We need a short pipe end that turns a plain port in an aluminium wall into a KF25 joint. Three go into each plasma cleaner, one on the chamber and two on the pump valve, so 450 a year.

The wall, 6061, has a socket 28 across and 3 deep, with a 24 hole behind it. The joint face must stand 25 mm from the wall. The face follows ISO 2861: 40 outside, a recess 26.2 across and 2.5 deep, a 3 mm rim and a 15 degree back. The clamp reaches 6 mm behind the joint face.

Inside is vacuum with traces of oxygen plasma; outside is room air. The worst-placed one carries a valve of about 1 kg, whose centre is 79 mm from the wall. The pipe beyond has its own support. The joint must be leak-tight and must not narrow the port.

The wall is 6061, so the stub is 6061 too and can be welded straight to it. Every surface is round about one axis, which makes it a turned part from bar.

It is 28 long: 25 to the joint face and 3 in the socket. The neck is 27.9 across, so it slips into the 28 socket and centres itself for a continuous weld from outside. A 0.4 chamfer leads it in. Behind the recess the bore stays at 24, matching the hole in the wall.

That leaves a wall of 1.95. The valve's 10 N at 79 mm gives 790 N mm on a section modulus of about 965 mm³, or 0.8 MPa, so the load does not set the wall. The face, recess and sloped back follow the standard, because a bought centring ring and clamp must fit. Behind the clamp about 19 mm of neck stays free for the weld.

The model, in CadQuery:

```python
"""Pump stub."""

import math
import cadquery as cq

KF = {16: (30, 17.2, 20, 16), 25: (40, 26.2, 28, 24)}  # ISO 2861: outside, recess, neck, bore
STUB_LONG = 25
STUB_SPIGOT = 3


def kf_flange(size, length, bore):
    """ISO 2861 (KF) flange with its face at z = 0; its neck, along +z, slips into a socket of the nominal size."""
    outside, recess, neck = KF[size][0] / 2, KF[size][1] / 2, KF[size][2] / 2 - 0.05
    back = 3 + (outside - neck) * math.tan(math.radians(15))
    return (
        cq.Workplane("XZ")
        .polyline([
            (recess, 0),
            (outside, 0),
            (outside, 3),
            (neck, back),
            (neck, length - 0.4),
            (neck - 0.4, length),
            (bore / 2, length),
            (bore / 2, 2.5),
            (recess, 2.5),
        ])
        .close()
        .revolve(360, (0, 0, 0), (0, 1, 0))
    )


stub = kf_flange(25, STUB_LONG + STUB_SPIGOT, KF[25][3])

result = stub
```
